At the elbow of a force-feedback arm, one block joins the forearm tube to two driving rods whose eyes, 11.5 mm thick, turn on 4 x 16 mm shoulder screws with M3 ends and 0.1 mm shims, at the elbow pivot and 31 mm behind it. The tube points forward, its axis 6.25 mm beyond the eyes' faces, and ends 3.5 mm ahead of the elbow pivot in a 9 mm tenon, 8.1 mm long, with flats 8.2 mm apart, 5.2 mm long and parallel to the eyes' faces; a sensor lead leaves it sideways through a 3.2 mm hole 6.5 mm ahead of the pivot, in a silicone sleeve 3.3 mm across that lines both tube and block. Only the eyes' inner bearing rings, with 6.2 mm faces, may be touched. A hand can load the forearm with 10 N across the linkage, 148 mm from the elbow, and 100 blocks are needed a year.

The block is a short bar, 11.5 mm square, milled from aluminium 6061-T6. It has two screw seats in one face and a socket in its nose.

Each screw's shoulder passes the eye and the shim, and still enters the block by 4.4 mm in a 4 mm hole. The shoulder, not the thread, therefore locates the pivot. Round each hole a pad 5.5 mm in diameter and 0.5 mm high presses on the inner ring alone and keeps the eye clear.

The tube is bonded in a 9.05 mm socket, 8 mm deep. Flats 8.4 mm apart near its floor line the tube up, and their play clears the cutter's rounds in the corners. The socket ends 1.5 mm short of the elbow screw's hole.

A 3.2 mm cross hole meets the one in the tube and lets the lead out. The pads and both pivots are cut in one set-up; then the block is stood up for the socket.

The part in build123d (millimetres):

```python
"""Elbow block. The elbow pivot is at x = 0 and the tube points to +x; the eyes' faces lie at z = -GAP, where the pads end."""

from build123d import *

ELBOW_SPAN = 31
BAR = 11.5
GAP = 0.5
PAD_D = 5.5
SOCKET_D = 9.05
SOCKET_L = 8
SOCKET_FLATS = 8.4
SOCKET_FLAT_L = 5
CONE_D, CONE_L = 10.6, 3
ELBOW_NOSE = 11.5
WIRE_HOLE = 3.2
ELBOW_WIRE = 6.5
LEAD_IN = 0.3
SHIM_T = 0.1  # under each pivot screw's head; picked from 0.02 to 0.2 so that the pivot has neither end play nor drag
LONG_PIVOT = (4, 16, 3, 4.5)
UP, DOWN = (Align.CENTER, Align.CENTER, Align.MIN), (Align.CENTER, Align.CENTER, Align.MAX)


def bore(at, toward, d, depth):
    """A flat-bottomed hole in the part being built."""
    with Locations(Plane(at, z_dir=toward)):
        Cylinder(d / 2, depth, align=UP, mode=Mode.SUBTRACT)


def lead_in(at, toward, d, size=LEAD_IN):
    with Locations(Plane(at, z_dir=toward)):
        Cone(d / 2 + size, d / 2, size, align=UP, mode=Mode.SUBTRACT)


def pivot_hole(at, toward, screw, free, through):
    """Pilot and thread for a shoulder screw that carries a shim and bearings of the length free."""
    bore(at, toward, screw[0], screw[1] - free - SHIM_T)
    bore(at, toward, screw[2], through)
    lead_in(at, toward, screw[0])


def rod_socket(x, z):
    """The coned nose of a square link end, and the socket for a rod's tenon."""
    with Locations(Plane((x, 0, z), z_dir=(-1, 0, 0))):
        ring = Cylinder(BAR, CONE_L, align=UP, mode=Mode.PRIVATE)
        cone = Cone(CONE_D / 2, CONE_D / 2 + CONE_L, CONE_L, align=UP, mode=Mode.PRIVATE)
    add(ring - cone, mode=Mode.SUBTRACT)
    with BuildSketch(Plane((x, 0, z), x_dir=(0, 1, 0), z_dir=(-1, 0, 0))) as keyed:
        Circle(SOCKET_D / 2)
        Rectangle(BAR, SOCKET_FLATS, mode=Mode.INTERSECT)
    extrude(keyed.sketch, SOCKET_L, mode=Mode.SUBTRACT)
    bore((x, 0, z), (-1, 0, 0), SOCKET_D, SOCKET_L - SOCKET_FLAT_L)
    lead_in((x, 0, z), (-1, 0, 0), SOCKET_D)


def bar(x0, x1, width, mode=Mode.ADD):
    """A rectangle along x in the sketch being built."""
    with Locations(((x0 + x1) / 2, 0)):
        Rectangle(x1 - x0, width, mode=mode)


with BuildPart() as block:
    with BuildSketch():
        with Locations((-ELBOW_SPAN, 0)):
            Circle(BAR / 2)
        bar(-ELBOW_SPAN, ELBOW_NOSE, BAR)
    extrude(amount=BAR)
    rod_socket(ELBOW_NOSE, BAR / 2)
    for x in (0, -ELBOW_SPAN):
        with Locations((x, 0)):
            Cylinder(PAD_D / 2, GAP, align=DOWN)
        pivot_hole((x, 0, -GAP), (0, 0, 1), LONG_PIVOT, BAR, BAR + GAP)
    bore((ELBOW_WIRE, -BAR / 2, BAR / 2), (0, 1, 0), WIRE_HOLE, BAR)

result = block.part
```
